We need the rear cover of the operator's screen box, the way in to its wiring.

The box's rear opening is 250 mm wide and 265 mm high; measure from its middle. Round it lies a flat rim of aluminium profile with plastic corner pieces. The rim is flat out to 286 by 301 mm overall, and then curves away. The side profiles have M4 threads at x = ±133 mm, y = ±100 mm, in a 4 mm wall.

The box hangs at head height, so people will take hold of it and push: allow 100 N by hand in the middle of the cover. Wiring inside keeps well away from it. The box is wiped with a damp cloth but never hosed. A service technician takes the cover off with one key. Build rate: 60 a year.

The rim is flat, so the cover can be a flat plate, laser cut with no bends. It is 286 by 301 mm and uses all of the flat rim, lapping the opening by 18 mm on every side. Any larger, and its edge would stand off the curve. The corners are rounded to 6 mm, as hands will find them.

I use 5052-H32 aluminium, light on a hanging box and sound without paint. At 2 mm, a push of 100 N in the middle bends it about 0.0116 × 100 × 250² / 51,000 = 1.4 mm, and the rim carries it all round.

Four 4.5 mm holes match the M4 threads. They lie 8 mm outside the opening and 10 mm in from the plate's edge.

There is no gasket. The wide lap keeps out dust and a damp cloth, but it would not stop a hose.

CAD program (FreeCAD, mm):

```python
"""Box cover."""

import FreeCAD as App
import Part
from FreeCAD import Vector

BOX_W = 310
BOX_H = 325
BOX_RIM = 30
BOX_R = 12
BOX_OPEN = (BOX_W - 2 * BOX_RIM, BOX_H - 2 * BOX_RIM)
BOX_COVER_PITCH = (BOX_OPEN[0] + 16, 200)
CLEAR = {3: 3.4, 4: 4.5, 5: 5.5, 6: 6.6, 8: 9, 10: 11}


def grid(dx, dy, x=0, y=0):
    return [(x + i * dx / 2, y + j * dy / 2) for i in (-1, 1) for j in (-1, 1)]


def holes(points, d, depth):
    """Round holes through a plate that stands on z = 0."""
    return [Part.makeCylinder(d / 2, depth + 2, Vector(x, y, -1)) for x, y in points]


width = BOX_W - 2 * BOX_R
height = BOX_H - 2 * BOX_R
cover = Part.makeBox(width, height, 2, Vector(-width / 2, -height / 2, 0))
corners = [e for e in cover.Edges if e.BoundBox.ZLength > 1]
cover = cover.makeFillet(6, corners)
cover = cover.cut(holes(grid(*BOX_COVER_PITCH), CLEAR[4], 2))

result = cover
Part.show(result)
```
